Each of a toy cat's two eyes has a pale ring round a dark pupil, and this part is that ring: 200,000 a year, handled by children from three years who will try to pick it out. Depths count from the face at the eye's middle, along the eye's axis: the head has a dished seat with a floor 2.5 mm deep and 19 mm across, whose wall widens to 20.4 mm at a depth of 0.9 mm, and the pupil is a 12 mm disc whose flat back must lie 1.4 mm deep, with a central 3 mm peg that runs on through the head and is fixed behind it. The face is domed, so the seat's rim lies about 0.5 mm deep under the eye, 0.9 mm at its sides and 1.0 mm over it.

Nothing but the pupil needs to hold this ring. Its floor, 1.1 mm thick, lies between the pupil's back and the seat, and the peg passes through a 3.2 mm hole, so one fixing holds both pieces.

The ring should give fingernails no grip, though its highest line is about 0.17 mm deep, so that it stands 0.4 to 0.9 mm proud of the seat's rim. Its outside follows the seat with a gap of about 0.15 mm up to its widest line, 19.7 mm across at a depth of 1.3 mm. That line is also the mould's parting line, so both halves draw freely. Even over the eye it lies about 0.3 mm below the seat's rim. At a depth of 0.9 mm it would lie about 0.1 mm above the rim there, where a nail could catch under it. From this line the outside slopes up to the highest line at about 43° to the face, so a nail slides off it. The slope leaves an open groove inside the rim, about 0.6 mm wide over the eye and 1.3 mm under it.

The pupil's recess is 12.1 mm across at its floor, and the visible face slopes down into it. I mould it in ABS with its own colour, which saves painting a border on the head.

CAD program (build123d, mm):

```python
"""Eye ring."""

from build123d import *

EYE_RING_D, EYE_D, EYE_PEG_D = 20, 12, 3
EYE_DISH = 1.4
EYE_SEAT = 2.5


def outline(points, on=Plane.XZ):
    """A closed sketch through points; a third number rounds that corner."""
    with BuildSketch(on) as sketch:
        with BuildLine():
            Polyline(*[p[:2] for p in points], close=True)
        make_face()
        for p in points:
            if len(p) > 2:
                fillet(sketch.vertices().sort_by_distance((*p[:2], 0))[0], p[2])
    return sketch.sketch


r, hole, pupil = EYE_RING_D / 2, EYE_PEG_D / 2 + 0.1, EYE_D / 2 + 0.05
with BuildPart() as ring:
    # widest at a depth of 1.3, below the seat's rim all round
    revolve(outline([(hole, -EYE_SEAT), (r - 0.65, -EYE_SEAT), (r - 0.15, -1.3), (r - 1.5, -0.05, 0.8), (pupil + 0.1, -0.9), (pupil, -EYE_DISH), (hole, -EYE_DISH)]))

result = ring.part
```
